This plate ties a gas switch of up to 80 kg, and the spring drive in front of it, to a cubicle's front panel, 600 times a year. Seen from the tank, in mm to the right and up from the shaft's axis, the panel has four M6 screws at 290 x 167 round (0, 9); the tank has M8 threads at (136, 12), (-81, 16) and (0, -58), and its flange lies on the plate's back between 34 and 42 up; five 12 mm posts for the drive stand in front at (9, 91), (-143, 39.5), (37, -58), (51, 33) and (-34, 33); a 42 mm collar comes through at the axis, and a valve with a 22 mm hexagon at (110, -23). The plate carries half the weight, about 400 N, and the drive's 75 N m, in dusty indoor air.

The outline and the holes go straight through a flat sheet, so they are cut by laser from 5 mm mild steel. The countersinks and the front's grooves stop part way, so they are milled before the plate is zinc plated. At 320 x 202 mm it reaches 15 mm or more past the panel screws' centres. Those screws see little: 400 / 4 = 100 N from the weight and 75 / (4 x 0.167) = 112 N from the torque.

The posts are riveted, not screwed from behind, because the tank's flange lies across the back of three of them. Each 8 mm hole is countersunk to 11 mm there, so the rivet ends flush and 3.5 mm of straight hole remains.

The centre opening is 42.4 mm, a close fit round the collar. The valve's hole is 40 mm and leaves about 7 mm round the hexagon's corners for a socket.

The front has fine level grooves, 0.55 mm deep. They stop 6.5 mm from the centre of each post and tank screw, so these seat on flat metal.

The model, in build123d:

```python
"""End plate. Its front is z = 0, its origin on the shaft's axis."""

from math import sqrt
from build123d import *

PLAY = 0.4  # of the collar in its opening, across the diameter
COLLAR_D = 42
PLATE_W, PLATE_TALL, PLATE_T = 320, 202, 5
PLATE_H, PLATE_CORNER = 9, 4
PLATE_LINES, LINE_PITCH, LINE_W = 48, 4.2, 2  # fine level ribbing of its front
LINE_ANGLE, LINE_DEPTH, PLATE_SEAT_D = 120, 0.55, 15  # its grooves are vees, and stop at the seats of posts and screws
LINES = [PLATE_H + (k - (PLATE_LINES - 1) / 2) * LINE_PITCH for k in range(PLATE_LINES)]
PANEL_HOLES, PANEL_HOLE_D = (290, 167), 7
PLATE_SCREWS = ((136, 12), (-81, 16), (0, -58))  # across and up: the model's x and y, which the code's names call y and h
STANDOFFS = ((9, 91), (-143, 39.5), (37, -58))
CRANK_STOPS = ((51, 33), (-34, 33))
RIVET_D, RIVET_HEAD_D = 8, 11
GAS_Y, GAS_H, GAS_HOLE_D = 110, -23, 40
CLEAR = {4: 4.5, 6: 6.6, 8: 9}


def both(places):
    return [side * place for place in places for side in (-1, 1)]


def groove_runs(h):
    """From where to where the plate's groove at that height runs, between the seats of posts and screws."""
    r = PLATE_SEAT_D / 2
    seats = [y + d for y, seat_h in PLATE_SCREWS + STANDOFFS + CRANK_STOPS if abs(seat_h - h) < r for d in both([sqrt(r**2 - (seat_h - h) ** 2)])]
    ends = sorted(seats + both([PLATE_W / 2 + LINE_W]))
    return list(zip(ends[::2], ends[1::2]))


ribbed = True

with BuildPart() as part:
    with BuildSketch():
        with Locations((0, PLATE_H)):
            RectangleRounded(PLATE_W, PLATE_TALL, PLATE_CORNER)
            with GridLocations(*PANEL_HOLES, 2, 2):
                Circle(PANEL_HOLE_D / 2, mode=Mode.SUBTRACT)
        Circle((COLLAR_D + PLAY) / 2, mode=Mode.SUBTRACT)
        with Locations((GAS_Y, GAS_H)):
            Circle(GAS_HOLE_D / 2, mode=Mode.SUBTRACT)
        with Locations(*PLATE_SCREWS):
            Circle(CLEAR[8] / 2, mode=Mode.SUBTRACT)
    extrude(amount=PLATE_T)
    with Locations(*[(y, h, PLATE_T) for y, h in STANDOFFS + CRANK_STOPS]):
        CounterSinkHole(RIVET_D / 2, RIVET_HEAD_D / 2, counter_sink_angle=90)
    if ribbed:
        with BuildSketch():
            for h in LINES:
                for start, end in groove_runs(h):
                    SlotCenterPoint(((start + end) / 2, h), (end, h), LINE_W)
        extrude(amount=LINE_DEPTH, taper=LINE_ANGLE / 2, mode=Mode.SUBTRACT)

result = part.part
```
